The breaker's 30 mm cam shaft runs at its right end in a roller backstop, which also keeps it from turning back. We need the piece that holds this backstop in the motor plate, a 4 mm mild steel sheet of the welded frame with a 44 mm hole.

Measure along the shaft to the left, from the plate's right face. The backstop is a thin drawn cup, 37 mm outside, and lies from 0 to 30 mm. It needs a press fit and support over its whole length. A 42 mm shim turns 0.1 mm to the right of the plate, and the chain wheel's hub turns at 31 mm.

The backstop catches an estimated 83 N m. The closing spring loads the shaft with 2.1 kN, 57 mm to the right of the plate; the other bearing's middle is at 241 mm, and both seats must line up. Expect dust and some condensation. We build 1,500 a year, with one in each breaker.

A thin cup takes the shape of its seat, so the housing has to be round, stiff and in line with a bearing 226 mm away. Its radial load is 2.1 × 298 / 226 = 2.8 kN.

I turn it from S355 tube, which welds readily to the mild steel plate. A 43.8 mm spigot enters the plate's 44 mm hole and ends flush with its right face, clear of the shim. The 48 mm body forms a shoulder against the left face. The weld round that body carries the catching torque: 83 / 0.024 = 3.5 kN along the seam.

Welding pulls a bore out of round and out of line. The seat is therefore finished afterwards, bored through the welded frame together with the other one, to 37 N6 for the press fit, which is 36.972 to 36.988 mm. The program draws it at 36.98 mm, the middle of that range. A seat of 36.95 mm would be at least 0.022 mm too tight for a thin cup in steel, and would take up the play of its rollers. The wall is then 5.5 mm in the body and 3.4 mm in the spigot, where the plate surrounds it.

At 30 mm long, it backs the whole cup and stays 1 mm from the chain wheel. A chamfer at the left end leads the cup in.

The part in build123d (millimetres):

```python
"""Backstop housing."""

import math
from build123d import *

TIGHT = 0.02  # interference of the backstop's seat, in the middle of 37 N6
LEAD_IN, WELD_PLAY = 0.5, 0.2
PLATE_T = 4
HOUSING_D = 48
HOUSING_SEAT = 44
NEEDLE_D = 37
BACKSTOP_L = 30


def outline(points):
    """A closed outline through (u, v) or (u, v, corner radius); ("arc", (u, v)) bows the side that it stands in."""
    corners = []
    for k, point in enumerate(points):
        if point[0] == "arc":
            corners[-1][3] = Vector(*point[1])
            continue
        here = Vector(*point[:2])
        if len(point) < 3 or not point[2]:
            corners.append([here, None, here, None])
            continue
        a, b = [(Vector(*p[:2]) - here).normalized() for p in (points[k - 1], points[(k + 1) % len(points)])]
        half = math.acos(a.dot(b)) / 2
        leg = point[2] / math.tan(half)
        corners.append([here + a * leg, here + (a + b).normalized() * point[2] * (1 / math.sin(half) - 1), here + b * leg, None])
    with BuildSketch(mode=Mode.PRIVATE) as sketch:
        with BuildLine():
            for (start, middle, end, bow), following in zip(corners, corners[1:] + corners[:1]):
                if middle is not None:
                    ThreePointArc(start, middle, end)
                if bow is not None:
                    ThreePointArc(end, bow, following[0])
                elif (following[0] - end).length > 1e-6:
                    Line(end, following[0])
        make_face()
    return sketch.sketch


def half_section(points):
    """The half section (r, z) of a piece that is round about z."""
    return Plane.XZ * outline(points)


def mouth(r, z, way, size=LEAD_IN):
    """The two corners (r, z) of a bore's chamfer, from its face inward; way: along z into the bore."""
    return [(r + size, z), (r, z + way * size)]


def nose(r, z, way, size=LEAD_IN):
    """The same at a shaft's end."""
    return [(r - size, z), (r, z + way * size)]


length = BACKSTOP_L

seat, spigot = (NEEDLE_D - TIGHT) / 2, (HOUSING_SEAT - WELD_PLAY) / 2
with BuildPart() as housing:
    revolve(half_section([(seat, 0), *nose(spigot, 0, 1), (spigot, PLATE_T), (HOUSING_D / 2, PLATE_T), *nose(HOUSING_D / 2, length, -1)[::-1], *mouth(seat, length, -1)]), Axis.Z)

result = housing.part
```
